In a track tensioner that works in salt mud, this piece travels along a captive stainless M10 screw and pushes a spring of 25 mm bore and 35 mm outside diameter, set 48 mm long at 900 N. Measured forward from the spring's seat, the idler carrier's pocket floor lies at 48 mm and must meet a solid stop after 5 mm of recoil, with up to 4.8 kN; the screw's tip lies at 7 mm in use and at 42 mm when wound home. Smooth plates 50 mm apart flank it, but are solid only from 2.2 to 36 mm behind the seat's place in use: ahead of that lies a slot 56 mm high, and behind it a window 46 mm high. Up to 30 mm is free behind the seat, and 40 are needed a year.

Three jobs fall on one axis: nut, spring seat and recoil stop. I turn them as one piece in phosphor bronze, because stainless threads on stainless tend to seize, especially in salt mud.

A 24 mm nose guides the spring's 25 mm bore. It ends 43 mm ahead of the seat, so the carrier meets it after 5 mm. The 58 mm flange is milled to 49.4 mm across two flats. The plates on either side then stop it turning, with 0.3 mm of play each side. In use they hold the rear 8.8 mm of the 11 mm flange, and wound home only its front 1 mm, so winding must stop there.

A stretched track needs the nut further forward, and once the flange leaves the solid plate, the nut turns with the screw. A 6 mm flange would leave it after only 3.8 mm. I therefore make the flange 11 mm thick, which raises this limit to 8.8 mm.

The thick flange also lengthens the thread. In use the screw engages over 18 mm; at 4.8 kN the thread shear is only about 11 MPa. Ahead of the 25 mm thread I bore 11 mm clear through the nose, so that the screw can pass when the jack is wound home.

CAD program (CadQuery, mm):

```python
"""Jack nut."""

import math
import cadquery as cq

CLEAR = {3: 3.4, 4: 4.5, 5: 5.5, 6: 6.6, 8: 9, 10: 11, 12: 13.5, 16: 16.5, 25: 25.5}
RECOIL = 5
IDLER_SPRING = (25, 35, 48)  # bore, outside and fitted length: 69 free, so 900 N, which holds the track at 500 N
JACK_NUT_D, JACK_FLANGE, JACK_THREAD = 24, (58, 11), 25  # the flange is so thick that the plates still hold it when a stretched track needs the nut further forward
FRAME_GAP = 50

JACK_NOSE, JACK_FLATS = IDLER_SPRING[2] - RECOIL, FRAME_GAP - 0.6


def make_jack_nut():
    """The spring's seat, at z = 0. The frame plates keep its flats from turning, so that it travels along the screw; its nose stops the idler's recoil"""
    d, t = JACK_FLANGE
    bore, clear = CLEAR[10] / 2, JACK_NOSE + t - JACK_THREAD
    flats = cq.Workplane("XY").workplane(offset=-t).rect(2 * d, JACK_FLATS).extrude(t)
    flange = cq.Workplane("XY").workplane(offset=-t).circle(d / 2).extrude(t).intersect(flats)
    nose = cq.Workplane("XY").circle(JACK_NUT_D / 2).extrude(JACK_NOSE).faces(">Z").edges().chamfer(1)
    thread = cq.Workplane("XY").workplane(offset=-t).circle(10 / 2).extrude(JACK_THREAD)
    clearance = (
        cq.Workplane("XZ", origin=(0, 0, JACK_NOSE))
        .polyline([(0, 0), (bore, 0), (bore, -clear), (0, -clear - bore * math.tan(math.radians(31)))])
        .close()
        .revolve(360, (0, 0, 0), (0, 1, 0))
    )
    return flange.union(nose).cut(thread).cut(clearance)


result = make_jack_nut()
```
